Cover wanted for a belt drive on the outside of a robot's forearm. It keeps out oil mist and scale, and takes the odd knock from a sheet.

Zero is the wrist's bending axis, on the forearm's flat side face. The forearm ends in a 52 mm radius about that axis; it is 103 mm high there and 90 mm at 390 mm behind. Under the cover: a 41 mm pulley on the axis and another 315 mm behind, both up to 19 mm off the face, with a 9 mm belt between them; a retaining ring of 46.2 mm radius on the axis; and a motor plate, 108 × 62 mm, centred on the rear pulley, 8 mm high with its screws. A gasket 0.8 mm thick when squeezed lies under the rim. Stay within 30 mm of the face. The cover comes off for belt changes; 120 a year.

A deep, closed shell with a round nose would need a draw die in sheet. At 120 a year it is sand cast in A356 instead, with 2° of draft, and only its rim and screw seats are machined.

The shell is 24 mm high with a 3.5 mm wall. On the gasket its ceiling is 21.3 mm from the face, 2.3 mm above the pulleys. The nose has a radius of 51 mm: less the wall, that leaves about 1.3 mm round the retaining ring and stays on the forearm. The rear end lies 389 mm behind the axis, past the motor plate, and the sides narrow to 42 mm each way to follow the forearm.

Five M4 screws press the long rim down: one at the rear end and two pairs along the sides, clear of belt and motor plate. Each passes through an 11 mm post inside the shell. Its head sits in an 8 mm recess, 12 mm above the rim, so nothing stands out to catch a sheet. The outer top edge is rounded to 13 mm.

CAD program (build123d, mm):

```python
"""J6 cover: over the belt that turns the tool flange (J6). The origin lies on the wrist's bending axis (J5), at the rim, 0.8 above the forearm's face; z points away from the forearm, and the rear end lies toward -x."""

from functools import cache
from types import SimpleNamespace as Sizes
from build123d import *

METRIC = {3: (0.5, 3.4, 6.5), 4: (0.7, 4.5, 8), 5: (0.8, 5.5, 10), 6: (1, 6.6, 11), 8: (1.25, 9, 14.5), 10: (1.5, 11, 18), 12: (1.75, 13.5, 20), 16: (2, 18, 32)}
STOCK = 3  # machining stock on castings
FORK_R = 52
BELTS = {1: 190, -1: 315}  # centre distances on the J5 side and the J6 side
COVER_H, COVER_WALL = 24, 3.5
COVER_SCREWS = {1: [(-257, 0), (-66, 42), (-66, -42)], -1: [(-382, 0), (-220, 39), (-220, -39), (-66, 42), (-66, -42)]}
CONDUIT_POSTS = {1: [(-128, 6)], -1: []}
X, Y, Z = Vector(1, 0, 0), Vector(0, 1, 0), Vector(0, 0, 1)
UP = (Align.CENTER, Align.CENTER, Align.MIN)


def facing(way, x=0, y=0, z=0):
    """The plane through a point that looks along way. Its own x is the piece's x, or y where it looks along x."""
    return Plane((x, y, z), x_dir=Y if abs(way.X) > 0.9 else X, z_dir=way)


def noted(part, kind, plane, **sizes):
    """Keeps a machined feature's sizes with the piece, for its program."""
    vars(part).setdefault("cuts", []).append(Sizes(kind=kind, plane=plane, **sizes))


def finished(part):
    shape = part.part
    shape.cuts = vars(part).get("cuts", [])
    return shape


def spun(outline, plane=Plane.XY):
    """A solid of revolution about the plane's z from corners (r, z) or (r, z, fillet radius)."""
    with BuildSketch(Plane.XZ) as half:
        Polygon(*[corner[:2] for corner in outline], align=None)
        for r, z, radius in [corner for corner in outline if len(corner) == 3]:
            fillet(half.vertices().sort_by_distance((r, z, 0))[0], radius)
    return plane * Solid.revolve(half.sketch.face(), 360, Axis.Z)


def hollowed(plane, points, outline):
    cutter = spun(outline)
    add([plane * Pos(*point) * cutter for point in points], mode=Mode.SUBTRACT)


def face(part, plane, width, length, stock=STOCK):
    """Mills off what stands above the plane."""
    with Locations(plane):
        Box(width, length, stock + 1, align=UP, mode=Mode.SUBTRACT)
    noted(part, "face", plane, width=width, length=length, above=stock)


def drill(part, plane, points, d, depth, above=0, kind="drill", through=True):
    """Plain holes. kind: "drill", "ream", or "sink" for a flat-bottomed counterbore."""
    point = 0.3 * d if kind == "drill" and not through else 0
    hollowed(plane, points, [(0, -depth - point), (d / 2, -depth), (d / 2, above), (0, above)])
    noted(part, kind, plane, points=points, d=d, depth=depth, above=above, through=through)


def counterbore(part, plane, points, size, depth, sunk=None, above=0):
    """Clearance holes for cap screws, with their heads sunk."""
    drill(part, plane, points, METRIC[size][2], size + 1 if sunk is None else sunk, above, "sink")
    drill(part, plane, points, METRIC[size][1], depth)


def tap(part, plane, points, size, depth, through=False, pitch=None, above=0):
    """Tapped holes; a blind one is drilled three pitches deeper."""
    pitch = pitch or METRIC[size][0]
    core, floor = round(size - pitch + 0.01, 1), depth + 3 * pitch
    foot = [(0, -depth)] if through else [(0, -floor - 0.18 * core), (core / 2, -floor), (core / 2, -depth)]
    hollowed(plane, points, [*foot, (size / 2, -depth), (size / 2, above), (0, above)])
    noted(part, "tap", plane, points=points, d=size, pitch=pitch, core=core, depth=depth, through=through, above=above)


def boss(plane, d, height, radius=2):
    """A drafted round boss whose top lies in the plane."""
    return spun([(0, -height), (d / 2 + 0.05 * height, -height), (d / 2, 0, radius), (0, 0)], plane)


def cover_outline(side, inset=0):
    """A side cover seen along J5, about that axis."""
    rear, half = -BELTS[side] - 74, 43 if side > 0 else 42
    with BuildSketch() as outline:
        with BuildLine():
            Polyline((0, FORK_R - 1 - inset), (rear + inset, half - inset), (rear + inset, inset - half), (0, inset + 1 - FORK_R))
            ThreePointArc((0, inset + 1 - FORK_R), (FORK_R - 1 - inset, 0), (0, FORK_R - 1 - inset))
        make_face()
        fillet(outline.vertices().group_by(Axis.X)[0], 26 - inset)
        fillet(outline.vertices().group_by(Axis.X)[-1], 40 - inset)
    return outline.sketch


@cache
def cover_room(side):
    with BuildPart() as room:
        extrude(Pos(0, 0, -2) * cover_outline(side, COVER_WALL), COVER_H - COVER_WALL + 2, dir=Z, taper=2)
        fillet(room.edges().group_by(Axis.Z)[-1], 10)
        add([boss(facing(-Z, x, y, -3), 11, COVER_H + 2, 1) for x, y in COVER_SCREWS[side]], mode=Mode.SUBTRACT)
        for x, y in CONDUIT_POSTS[side]:
            add(boss(facing(-Z, x, y, COVER_H - 10), 13, 9, 1), mode=Mode.SUBTRACT)
    return room.part


@cache
def cover_skin(side):
    with BuildPart() as skin:
        extrude(Pos(0, 0, -2) * cover_outline(side), COVER_H + 2, dir=Z, taper=2)
        fillet(skin.edges().group_by(Axis.Z)[-1], 13)
    return skin.part


def side_cover(side):
    with BuildPart() as part:
        add(cover_skin(side))
        add(cover_room(side), mode=Mode.SUBTRACT)
        face(part, facing(-Z, -BELTS[side] / 2 - 12), BELTS[side] + 132, 2 * FORK_R + 2, stock=2)
        counterbore(part, facing(Z, z=12), COVER_SCREWS[side], 4, 12, sunk=0, above=COVER_H - 11)
        for point in CONDUIT_POSTS[side]:
            tap(part, facing(Z, z=COVER_H), [point], 6, 10, through=True)
    return finished(part)


@cache
def make_j6_cover():
    return side_cover(-1)


result = make_j6_cover()
```
